Rating plate for an indoor current transformer, 6,000 a year.

- It goes on the right side wall of a polycarbonate case, 60 mm deep and 240 mm high, with edges rounded at 1.5 mm.
- The wall is made of two halves that meet in a line at mid-depth. Each half falls away from that line by 1°, and the plate is centred on the line.
- It must carry the ratio, burden, class, insulation level, frequency and serial number, readable by a fitter in a dim switchboard.
- It has to stay flat and legible for the life of the product, in air from -25 to 50 °C, on a wall warmed by the busbar.
- It must not conduct.

The wall has a slight ridge down its middle, so a stiff plate would rock on it. A film 0.1 mm thick bends over the 2° change of angle and sticks to both halves. Polyester film keeps its size and its print at these temperatures and does not conduct. It comes with its own adhesive, which saves any fixing holes in the case.

It is die cut to 58 x 27 mm, long side upright. That gives room for six short lines of rating data and keeps the film well inside the rounded edges of the 60 mm wall. The corners have a 1 mm radius, because a sharp corner lifts more easily when a hand or a cable brushes past.

CAD program (OpenSCAD, mm):

```openscad
// Label.

$fn = 96;

DIE_R = 1;
LABEL_H = 58;
LABEL_W = 27;
LABEL_T = 0.1;

linear_extrude(LABEL_T)
    offset(r = DIE_R)
        square([LABEL_W - 2 * DIE_R, LABEL_H - 2 * DIE_R], center = true);
```
